An orchard vehicle's welded chassis needs a shelf for its motor controllers, which also stiffens the rear against twist. Sizes are from the controllers' middle on the shelf's top face; x is across, y to the rear.

- Side plates: inner faces at x = ±184, welded on.
- Floor sheet: top face 138.5 below, with a 140 mm hole under the shelf.
- Two upright 6 mm plates, inner faces at x = ±75, start at y = 160 and lap 35 mm over the top. Each pushes forward with up to 4.6 kN.
- M5 threads, reached from above only: x = ±89 and ±165 at y = ±98; x = 0 at y = ±62; x = ±28 at y = 125.
- The controllers end at y = ±107. There is room forward to y = -200.
- Shelf and floor must form a box that can be coated and hosed out inside.
- 60 a year.

The shelf has to be a torsion box as well as a table, so I fold one 2 mm sheet of S235 into a wide U that stands on the floor. Top, two legs and floor then close the section between the side plates. It is laser-cut and bent, with both bends the same way.

The rear leg's face lies at y = 160, where the upright plates can be welded to it. The front leg stands at y = -125, just ahead of the controllers. If one plate's push entered only over its 35 mm lap, the sheet would see 4,600 / (35 × 2) = 66 MPa.

A 2 mm sheet is too thin to tap M5, so the twelve holes are 7 mm and centre weld nuts on the underside.

Three 70 mm holes in the rear leg, at x = 0 and ±127, let coating and water through together with the floor's hole. They pass the upright plates by at least 11 mm.

The part in CadQuery (millimetres):

```python
"""Shelf. y from the controllers' middle, z up from the underside of its top sheet, so that the top face lies at z = 2."""

import cadquery as cq

SIDES = (-1, 1)
BEND_R = {1: 1.5, 1.2: 1.5, 1.5: 2, 2: 2.5, 3: 4, 4: 5, 6: 8}  # inside radius by sheet thickness
NUT_HOLE = {5: 7, 10: 12.5, 14: 16.8, 16: 18.8}
HALF, SIDE_T = 190, 6
INSIDE = HALF - SIDE_T
FLOOR_Z = 115
SHELF_Y, SHELF_Z, SHELF_T = (585, 870), 255, 2
FLOOR_T = 1.5
SHELF_HOLE = 70
GEAR_X = 127
JUNCTION_SCREW = 62
SENSOR_SCREW = 28
SENSOR_Y = 835
DRIVER_Y, DRIVER_SCREWS = 710, [(x, y) for x in (-38, 38) for y in (-98, 98)]

SHELF_NUTS = [(s * GEAR_X + x, y) for s in SIDES for x, y in DRIVER_SCREWS] + [(0, s * JUNCTION_SCREW) for s in SIDES]
SHELF_NUTS += [(s * SENSOR_SCREW, SENSOR_Y - DRIVER_Y) for s in SIDES]

inner = BEND_R[SHELF_T]
bend = SHELF_T + inner
front, rear, leg = SHELF_Y[0] + bend - DRIVER_Y, SHELF_Y[1] - bend - DRIVER_Y, SHELF_Z - FLOOR_Z - FLOOR_T - bend

# the folded sheet, seen from the side
shelf = (
    cq.Workplane("YZ")
    .moveTo(front - bend, -inner - leg)
    .vLine(leg)
    .tangentArcPoint((bend, bend))
    .hLine(rear - front)
    .tangentArcPoint((bend, -bend))
    .vLine(-leg)
    .hLine(-SHELF_T)
    .vLine(leg)
    .tangentArcPoint((-inner, inner))
    .hLine(front - rear)
    .tangentArcPoint((-inner, -inner))
    .vLine(-leg)
    .close()
    .extrude(INSIDE, both=True)
)

# nut holes in the top sheet
shelf = shelf.cut(cq.Workplane("XY").pushPoints(SHELF_NUTS).circle(NUT_HOLE[5] / 2).extrude(SHELF_T))

# large holes in the rear leg
shelf = shelf.cut(
    cq.Workplane("XZ", origin=(0, rear + bend, 0))
    .pushPoints([(x, -inner - leg / 2) for x in (-GEAR_X, 0, GEAR_X)])
    .circle(SHELF_HOLE / 2)
    .extrude(SHELF_T)
)

result = shelf
```
